Between a small strain wave gear and the motor that drives it, we need a part that closes the gear, keeps its grease in and locates the motor's front bearing. One goes in each robot wrist, 200 a year.

Zero is the gear's rear face, and depths run toward the motor. The gear's flange is 73 mm across. It has a 38 mm spigot 3 mm long, an O-ring of about 53 mm in its face, and six M4 screws on a 65 mm circle, evenly spaced from 30°, that pass on into the wrist. Two M3 screws on the same circle, at ±60°, hold gear and motor together. The gear's turning hub is 18 mm across and ends at 7 mm.

The motor housing has a 52 mm mouth, 3.5 mm deep. The rotor begins at 14 mm. Its shaft has a 12 x 21 x 5 bearing, and runs at 3000 rpm. The clamped stack passes 18 N m. The rim is visible.

Gear, seal, bearing and motor must share one axis, so this is a turned part in 6061, with all seats about the same centre.

The disc is 73 mm across and 5 thick, flush with the gear. Its flat front presses on the O-ring, and a recess of 38 mm by 3.2 takes the spigot. Behind that, a 24 mm pocket holds an 18 x 24 x 3 shaft seal, which runs on the gear's hub from 3.4 to 6.4 mm. A land with a 19 mm bore separates seal and bearing and clears the hub by 0.5 mm.

The bearing is pressed into a 20.99 mm seat from 8 to 13 mm, in a 28 mm boss. The boss ends 1 mm before the rotor. A 51.97 mm spigot, 3 mm long, centres the motor housing.

Six 4.5 mm and two 3.4 mm holes let the screws through. They carry the 18 N m by clamping. The visible rim is painted and the seats are masked.

CAD program (CadQuery, mm):

```python
"""Motor adapter. Shuts the gear's input side, and carries the hub's seal and the bearing that locates the rotor."""

import math
import cadquery as cq

CLEAR = {3: 3.4, 4: 4.5}
LEAD = 0.5
FIT = 0.03
PRESS = 0.01
CUP14 = dict(flange=73, spigot=38, pcd=65, n=6, m=4, rim=5)
SPIGOT_L = 3
FLANGE = dict(pcd=CUP14["pcd"], n=CUP14["n"], body=52, depth=3, in_z=-9)
DRIVE_SCREWS_AT = (60, 180)
BEARING_OD = 21
BEARING_W = 5
SEAL_W = 3
ADAPTER_BOSS = 28
HUB_SEAL_OD = 24
FLANGE_CLOCK = 150
HUB_SEAL_Z = SPIGOT_L + 0.4


def circle_of(pcd, n, start=0):
    """n places, evenly spaced on a circle."""
    return [(pcd / 2 * math.cos(a), pcd / 2 * math.sin(a)) for a in (math.radians(start + 360 * k / n) for k in range(n))]


def chamfered(corners):
    """Corners (diameter, z) or (diameter, z, chamfer) of a half section, as points (radius, z)."""
    points, out = [(c[0] / 2, c[1]) for c in corners], []
    for k, (c, p) in enumerate(zip(corners, points)):
        if len(c) == 2:
            out.append(p)
            continue
        for q in (points[k - 1], points[(k + 1) % len(points)]):
            out.append(tuple(a + (b - a) * c[2] / math.dist(p, q) for a, b in zip(p, q)))
    return out


def drilled(places, d, depth):
    return cq.Workplane("XY").pushPoints(places).circle(d / 2).extrude(depth)


def drive_screws(drive, turn=0):
    return [circle_of(drive["pcd"], 1, angle + 180 / drive["n"] - turn)[0] for angle in DRIVE_SCREWS_AT]


def motor_adapter_section():
    """z is 0 at the gear's rear face."""
    rim, pilot, seat, land = CUP14["rim"], FLANGE["body"] - FIT, BEARING_OD - PRESS, BEARING_OD - 2
    top, spigot = rim - (FLANGE["in_z"] + 1), rim + FLANGE["depth"]
    return [(CUP14["spigot"], 0, 0.3), (CUP14["flange"], 0, LEAD), (CUP14["flange"], rim, LEAD), (pilot, rim), (pilot, spigot, 0.3),
            (ADAPTER_BOSS, spigot), (ADAPTER_BOSS, top, LEAD),
            (seat, top, 0.3), (seat, top - BEARING_W), (land, top - BEARING_W), (land, HUB_SEAL_Z + SEAL_W), (HUB_SEAL_OD, HUB_SEAL_Z + SEAL_W),
            (HUB_SEAL_OD, SPIGOT_L + 0.2, 0.3), (CUP14["spigot"], SPIGOT_L + 0.2)]


def flange_gear_screws():
    return circle_of(CUP14["pcd"], CUP14["n"], 180 / CUP14["n"])


result = (
    cq.Workplane("XZ")
    .polyline(chamfered(motor_adapter_section()))
    .close()
    .revolve(360, (0, 0, 0), (0, 1, 0))
    .cut(drilled(flange_gear_screws(), CLEAR[CUP14["m"]], CUP14["rim"]))
    .cut(drilled(drive_screws(FLANGE, FLANGE_CLOCK), CLEAR[3], CUP14["rim"]))
)
```
